A hot metal tab on a swinging cooking plate needs a handle in two halves. This is the upper half. Datum: the plate's centre, y outward along the tab, z = 0 at the tab's mid-thickness.

- The tab is 13 mm wide and 2.5 mm thick, ends at y = 64.5 and has a 5.2 mm hole at y = 60. It may reach 160 °C.
- A hot ring of 51.5 mm radius stands above the plate, next to the handle.
- The lower half mirrors the outline, with a 0.3 mm seam between the two. Its pocket floor is at z = -1.25.
- Two 2.2 mm thread-cutting screws come up through the lower half at y = 60 and 70.
- The hand pushes sideways with up to 15 N, and the grip must stay holdable with bare fingers.
- The tab must be clamped without play.
- 100,000 a year.

Bare fingers have to hold this 13 mm from a 160 °C tab, so it is injection-moulded phenolic, which insulates and doesn't soften at that heat.

The handle runs from y = 52.8, 1.3 mm off the ring, to 100. That puts 35.5 mm between the end of the tab and the tip, and the pocket continues to y = 97.5, so the grip there is hollow. A flange 9.5 mm high at y = 73 to 77.5 keeps the fingers from the ring and the tab. Beyond it, five ribs 0.5 mm high give hold.

A handle that ended at y = 80.5, with the flange at its inner end, would get too hot for bare fingers. The flange would stop them right over the tab, on 3.75 mm of phenolic. At 0.5 W/mK, and with about 10 W/m²K to the air, that wall takes off only 7% of the temperature difference, so its surface settles near 150 °C. Halfway from the tab's end to that tip it would still be about 90 °C, and a moulded grip that is held briefly should stay under about 85 °C. So the grip begins 13 mm beyond the tab. On the way there the two halves together have a section of 140 mm² and a girth of 53 mm, so the difference to the air falls to 37% every √(0.5 × 0.00014 / (10 × 0.053)) = 0.0115 m, or 11.5 mm. Of 135 °C at the tab, 44 °C is left after 13 mm. In air of 25 °C the grip thus starts at about 70 °C, and it gets cooler toward the tip.

The lower half's designer is asked for the same: an end at y = 100, the flange at y = 73 to 77.5, the pocket to y = 97.5 and the ribs beyond the flange.

Two pegs take the screws. The inner one passes through the tab's hole and ends 0.2 mm short of its lower face, so the screw clamps the tab and not the peg. The outer one stands beyond the tab and bears on the lower half.

The mould parts on the seam, and its core forms the pocket.

The model, in FreeCAD:

```python
"""Egg handle cap. Its outer peg stands beyond the tab and bears on the handle's lower half."""

from math import radians, sqrt, tan

import FreeCAD as App
import Part
from FreeCAD import Vector

EGG_T = 2.5
HANDLE_H, SEAM, HANDLE_ROOT = 5, 0.3, 52.8
HANDLE_Y = 100
EGG_HANDLE_W = 18
FLANGE_Y = 73  # keeps the fingers 13 mm beyond the hot tab
FLANGE_T = 4.5
FLANGE_H = 9.5
EGG_TAB_W = 13
EGG_HOLES = ((0, 60), (0, 70))
EGG_HOLLOW_Y = 97.5
RIB_PITCH = 2.7
RIB_Y = (81.5, 97.5)
PEG_D = 5
PEG_SHORT = 0.2


def slope(angle):
    return tan(radians(angle))


def drafted(z0, z1, draft, width, y0, y1, r, x=0, square_root=False):
    """An outline at z0, drawn to z1 and narrowing on the way."""
    inset = (z1 - z0) * slope(draft)
    start = pad(z0, width, y0, y1, r, x, square_root)
    end = pad(z1, width - 2 * inset, y0 + inset, y1 - inset, r - inset, x, square_root)
    return Part.makeLoft([start, end], True, True)


def peg(hole, d, z0, z1, draft):
    """A round boss or core pin, d across at its free end z1."""
    height = abs(z1 - z0)
    root = d / 2 + height * slope(draft)
    return Part.makeCone(root, d / 2, height, Vector(*hole, z0), Vector(0, 0, z1 - z0))


def pad(z, width, y0, y1, r, x, square_root):
    """A rectangle with rounded corners; square_root leaves the two at y0 sharp."""
    x0, x1 = x - width / 2, x + width / 2
    q = 0 if square_root else r

    def line(xa, ya, xb, yb):
        return Part.LineSegment(Vector(xa, ya, z), Vector(xb, yb, z)).toShape()

    def corner(cx, cy, start, end):
        middle = ((start[0] + end[0]) / sqrt(2), (start[1] + end[1]) / sqrt(2))
        points = [Vector(cx + r * u, cy + r * v, z) for u, v in (start, middle, end)]
        return Part.Arc(*points).toShape()

    edges = [line(x0 + q, y0, x1 - q, y0)]
    if not square_root:
        edges.append(corner(x1 - r, y0 + r, (0, -1), (1, 0)))
    edges += [
        line(x1, y0 + q, x1, y1 - r),
        corner(x1 - r, y1 - r, (1, 0), (0, 1)),
        line(x1 - r, y1, x0 + r, y1),
        corner(x0 + r, y1 - r, (0, 1), (-1, 0)),
        line(x0, y1 - r, x0, y0 + q),
    ]
    if not square_root:
        edges.append(corner(x0 + r, y0 + r, (-1, 0), (0, -1)))
    return Part.Wire(edges)


def egg_pocket():
    return drafted(0, EGG_T / 2, 3, EGG_TAB_W + 0.4, 40, EGG_HOLLOW_Y, EGG_TAB_W / 2)


def egg_handle():
    neck = FLANGE_Y + FLANGE_T
    profile = [
        (50, 0), (110, 0), (110, HANDLE_H), (neck, HANDLE_H), (neck - 0.2, FLANGE_H),
        (FLANGE_Y + 0.2, FLANGE_H), (FLANGE_Y, HANDLE_H), (50, HANDLE_H),
    ]
    points = [Vector(-EGG_HANDLE_W, y, z) for y, z in profile]
    side = Part.Face(Part.makePolygon(points + points[:1])).extrude(Vector(2 * EGG_HANDLE_W, 0, 0))
    for y, z, r in (
        (neck, HANDLE_H, 2.4),
        (neck - 0.2, FLANGE_H, 2),
        (FLANGE_Y, HANDLE_H, 2.4),
        (FLANGE_Y + 0.2, FLANGE_H, 2),
    ):
        target = Vector(0, y, z)
        edge = min(side.Edges, key=lambda e: (e.CenterOfMass - target).Length)
        side = side.makeFillet(r, [edge])

    body = drafted(
        SEAM / 2, FLANGE_H + 1, 2,
        EGG_HANDLE_W, HANDLE_ROOT, HANDLE_Y, EGG_HANDLE_W / 2 - 0.5, square_root=True,
    )
    body = body.common(side).Solids[0]
    rim = [
        e for e in body.Edges
        if e.CenterOfMass.z > HANDLE_H - 0.1
        and (abs(e.CenterOfMass.x) > 1 or e.CenterOfMass.y > HANDLE_Y - 1)
    ]
    return body.makeFillet(1.6, rim).cut(egg_pocket())


def rib(x, y0, y1):
    return drafted(HANDLE_H - 0.2, HANDLE_H + 0.5, 15, 1.6, y0, y1, 0.7, x)


holes = EGG_HOLES
shorts = (PEG_SHORT, 0)

result = egg_handle()
for k in range(-2, 3):
    result = result.fuse(rib(k * RIB_PITCH, RIB_Y[0], RIB_Y[1] - abs(k)))

for hole, short in zip(holes, shorts):
    result = result.fuse(peg(hole, PEG_D - 0.1, EGG_T / 2, short - EGG_T / 2, 1))
    result = result.cut(peg(hole, 1.85, -EGG_T / 2, HANDLE_H - 1.05, 0.6))

Part.show(result)
```
